Two steel gears with 3.00 mm bores spin on this fixed pin in a steering servo's gearbox, one at up to 2,785 rpm and the other at 202 rpm, in grease. Heights count from the top of the aluminium plate that holds it: the plate is 2.2 mm thick with a 2.96 mm press bore and a motor directly beneath, and a brass bush of 3.00 mm bore steadies the other end from 12.05 to 14.25 mm. When the servo stalls, the gears push with 720 N at 6.1 mm and 310 N at 10.3 mm, in roughly the same direction; 30,000 pins are needed a year.

Bending decides the steel. As a beam between plate and bush, with both forces in line, the pin has 400 N at its foot and 400 x 6.1 = 2,440 N mm at the larger force. A 2.98 mm section has a modulus of 2.6 mm³, so the stress is about 940 MPa. The gears spread their load along the pin, so the true figure is lower. Hardened 100Cr6 takes this, and it resists wear from the turning bores.

A plain pin needs no lathe. It is cropped and chamfered in a header, hardened, and ground centreless to 2.98 mm. That one diameter gives 0.02 mm of press in the plate and 0.02 mm of play in the gears and the bush.

At 16.2 mm long it fills 2.1 mm of the plate, stops 0.1 mm short of the motor, and reaches 2.05 mm into the bush. Both ends have 0.15 mm chamfers.

CAD program (build123d, mm):

```python
"""Centre pin; z = 0 is its lower end, 2.1 mm below the top of the plate."""

from collections import namedtuple
from build123d import *

Gear = namedtuple("Gear", "module teeth shift addendum angle backlash", defaults=(1, 20, 0.015))
MOTOR_PINION, FIRST_WHEEL = Gear(0.2, 9, 0.5, 0.85), Gear(0.2, 76, -0.5, backlash=0.03)
FIRST_PINION, SECOND_WHEEL = Gear(0.3, 14, 0.75, 0.8), Gear(0.3, 47, -0.58)  # shifted to span the third mesh's centres
SECOND_PINION, THIRD_WHEEL = Gear(0.4, 9, 0.35, 0.9, 25), Gear(0.4, 37, -0.35, angle=25)
THIRD_PINION, OUTPUT_WHEEL = Gear(0.5, 12, 0.45, 0.85, 25), Gear(0.5, 33, -0.45, angle=25, backlash=0.025)
MESHES = [(MOTOR_PINION, FIRST_WHEEL), (FIRST_PINION, SECOND_WHEEL), (SECOND_PINION, THIRD_WHEEL), (THIRD_PINION, OUTPUT_WHEEL)]
CENTRES = [pinion.module * (pinion.teeth + wheel.teeth) / 2 for pinion, wheel in MESHES]
OUTPUT_Y = 10
CENTRE_Y = OUTPUT_Y - CENTRES[3]
Axle = namedtuple("Axle", "y bore bush_d bush_l")
CENTRE_AXLE = Axle(CENTRE_Y, 3, 7.5, 2.2)
RUNNING_PLAY = 0.02
SMALL_CHAMFER = 0.15
PIN_D = CENTRE_AXLE.bore - RUNNING_PLAY
PIN_L = 16.2
ON_Z = (Align.CENTER, Align.CENTER, Align.MIN)

with BuildPart() as pin:
    Cylinder(PIN_D / 2, PIN_L, align=ON_Z)
    chamfer(pin.edges().filter_by(GeomType.CIRCLE), SMALL_CHAMFER)

result = pin.part
```
